We need 2,000,000 a year of the part that takes the screw's reaction in a breaker terminal and uses it to clamp a busbar pin. From the front face of an upright copper strap, 8 mm wide and 1.5 mm thick, a cable needs 6.8 mm in front, followed by a loose pressure plate 1.2 mm thick, 8.3 mm wide and 8 mm high; the 1.5 mm pin needs a 1.8 mm gap behind the strap, and a housing wall stands 5.4 mm behind the datum. An M5 screw square to the strap turns in this part at 2.8 Nm and pushes the plate back, which must draw the part up to 1.5 mm forward between guides 8.4 mm apart in height and 13 mm in width, without letting it turn; with the plate against the strap, the screw's head is 14.3 mm in front.

One screw has to clamp on both sides of the strap, so the part is a closed loop round strap, plate and cable. It is stamped and bent from 2 mm S460MC steel strip, 8 mm wide.

- **Inside:** 8.6 mm wide, which leaves the plate 0.15 mm a side. The depth of 11.8 mm holds pin gap, strap, cable and plate with 0.5 mm over.
- **Thread:** the strip's ends overlap at the front, and M5 is tapped through both. That gives 4 mm of thread, or five turns, where one layer gives 2.5. The pull also presses the inner end against the outer one.
- **Load:** 2.8 / (0.2 x 0.005) = 2,800 N. Shared by two sides, that is 2,800 / (2 x 2 x 8) = 88 MPa. The front also bends across its span, which has to be tested.
- **Steel:** the strip is S460MC, because DC01 is too soft for that bending. Each side pulls with 1,400 N at 5.3 mm from the screw's axis, and its half of the thread pushes at 1.6 mm, which makes 1,400 x (5.3 - 1.6) = 5,180 Nmm. Even fully yielded, the side (8 x 2 x 2 / 4 = 8 mm³) and both layers beside the hole (2 x 3 x 2 x 2 / 4 = 6 mm³) need 5,180 / 14 = 370 MPa, and DC01 yields at 280 MPa at most. S460MC yields at 460 MPa, a quarter more than needed, and can be bent to an inside radius of half its thickness, which is the 1 mm drawn. The sum counts on the screw's thread to make both layers bend as one, which the test has to show.
- **Turning:** the 8 mm height between guides 8.4 mm apart holds the cage against the screw's torque.

After tapping, the cage is zinc plated.

CAD program (CadQuery, mm):

```python
"""Clamp cage.

The origin is on the screw's axis, in the middle of the strap's thickness: 0.75 mm behind the strap's front face.
X runs across, Y back and Z up.
"""

import cadquery as cq

ENTRY = 8.6
SCREW_D = 5
COMB_GAP = 1.8
CAGE_T = 2
CAGE_W = 8
CAGE_R = 1  # inside bend radius, the least for S460MC strip of this thickness
STRAP_T = 1.5
CAGE_SIDE, CAGE_BACK = (ENTRY + CAGE_T) / 2, (STRAP_T + CAGE_T) / 2 + COMB_GAP
UPPER, LOWER = -10.25, -12.45  # mid-lines of the two overlapping layers

HALF_T = CAGE_T / 2
INNER, OUTER = CAGE_SIDE - HALF_T, CAGE_SIDE + HALF_T

# The edge view of the bent strip, with sharp corners
outline = [
    (3.4, UPPER - HALF_T),
    (-OUTER, UPPER - HALF_T),
    (-OUTER, CAGE_BACK + HALF_T),
    (OUTER, CAGE_BACK + HALF_T),
    (OUTER, LOWER - HALF_T),
    (-5, LOWER - HALF_T),
    (-5, LOWER + HALF_T),
    (INNER, LOWER + HALF_T),
    (INNER, CAGE_BACK - HALF_T),
    (-INNER, CAGE_BACK - HALF_T),
    (-INNER, UPPER + HALF_T),
    (3.4, UPPER + HALF_T),
]

cage = cq.Workplane("XY").polyline(outline).close().extrude(CAGE_W / 2, both=True)

# Bends, inside then outside
cage = (
    cage.edges("|Z")
    .filter(lambda e: abs(abs(e.Center().x) - INNER) < 0.01)
    .fillet(CAGE_R)
)
cage = (
    cage.edges("|Z")
    .filter(lambda e: abs(abs(e.Center().x) - OUTER) < 0.01)
    .fillet(CAGE_R + CAGE_T)
)

# M5, through both layers
screw = cq.Workplane("XZ").circle(SCREW_D / 2).extrude(15)

result = cage.cut(screw)
```
